- Hangs a filter regulator behind the switch box of an air-operated valve.
- Datum: the spindle's axis, and the top of the bracket foot that it stands on; x sideways, y to the rear, z up.
- Foot: two M5 screws at x = ±15, y = 40 go through it into the actuator. It is flat from y = 33.3 rearward, and bends upward in front of that.
- Switch box: 120 mm across round the axis, up to z = 121.
- Regulator: the flat back of its bracket stands at y = 69, from x = -14 to 34 and z = 113 to 134. It has two M6 threads at x = -7 and 21, z = 125.
- The regulator weighs an estimated 0.3 kg, and its middle is 57 mm behind the plate.
- Yearly number: 2,000.

The regulator has to stand high and close behind a round box, on two screws at the actuator. One L of sheet does that: 3.04 mm S235, laser cut, bent once and painted black. The load is small: 3 N × 57 mm = 0.17 Nm.

- **Toe:** it starts at y = 34.5, which is 1.2 mm clear of the foot's bend, and has two 5.5 mm holes for the M5 screws.
- **Upright:** its front face is at y = 66, so it passes the box with 6 mm to spare.
- **Size:** 76 mm wide and 136 mm high, which backs the whole of the regulator's bracket, with 4 mm over at the side and 2 mm at the top.
- **Regulator's holes:** 6.6 mm, for M6 bolts put in from the front.

Four upright slots, 8 mm wide, lie below them, well clear of the bend.

The model, in OpenSCAD:

```openscad
// Regulator plate.

$fn = 96;
eps = 0.01;

PLATE_T = 3.04;  // regulator plate; bent to a radius of its thickness
TOP_TAPS = [[15, 40], [-15, 40]];  // VDI/VDE 3845, 80 x 30
PLATE_Y = 66;
PLATE_W = 76;
PLATE_H = 136;
PLATE_TOE = 34.5;
PLATE_SLOTS = [-21, -7, 7, 21];
PLATE_SLOT_W = 8;
PLATE_SLOT_Z = [30, 88];
PLATE_BOLT_Z = 125;
REGULATOR_BOLTS = [PLATE_SLOTS[1], PLATE_SLOTS[3]];
CORNER_R = 2;

function arc(centre, r, from, to, steps = 24) =
    [for (i = [0:steps]) let (a = from + (to - from) * i / steps)
        centre + r * [cos(a), sin(a)]];

// Sheet along x with a foot from y = toe and an upright whose outer face is at y = back.
module bent_sheet(toe, back, height, width, thick) {
    centre = [back - 2 * thick, 2 * thick];
    rotate([90, 0, 90])
        linear_extrude(width, center = true)
            polygon(concat(
                [[toe, 0]],
                arc(centre, 2 * thick, -90, 0),
                [[back, height], [back - thick, height]],
                arc(centre, thick, 0, -90),
                [[toe, thick]]
            ));
}

// Waste outside a rounded corner, seen from the centre of its arc.
module corner_waste(r) {
    linear_extrude(PLATE_T + 2 * eps)
        difference() {
            square(r + eps);
            circle(r);
        }
}

// Hole through the upright, along y.
module upright_hole(x, z, d) {
    translate([x, PLATE_Y - eps, z])
        rotate([-90, 0, 0])
            cylinder(d = d, h = PLATE_T + 2 * eps);
}

difference() {
    bent_sheet(PLATE_TOE, PLATE_Y + PLATE_T, PLATE_H, PLATE_W, PLATE_T);

    // rounded corners of the upright and the foot
    for (side = [0, 1])
        mirror([side, 0, 0]) {
            translate([PLATE_W / 2 - CORNER_R, PLATE_Y + PLATE_T + eps, PLATE_H - CORNER_R])
                rotate([90, 0, 0])
                    corner_waste(CORNER_R);
            translate([PLATE_W / 2 - CORNER_R, PLATE_TOE + CORNER_R, -eps])
                mirror([0, 1, 0])
                    corner_waste(CORNER_R);
        }

    for (p = TOP_TAPS)
        translate([p[0], p[1], -eps])
            cylinder(d = 5.5, h = PLATE_T + 2 * eps);

    for (x = REGULATOR_BOLTS)
        upright_hole(x, PLATE_BOLT_Z, 6.6);

    for (x = PLATE_SLOTS)
        hull()
            for (z = PLATE_SLOT_Z)
                upright_hole(x, z, PLATE_SLOT_W);
}
```
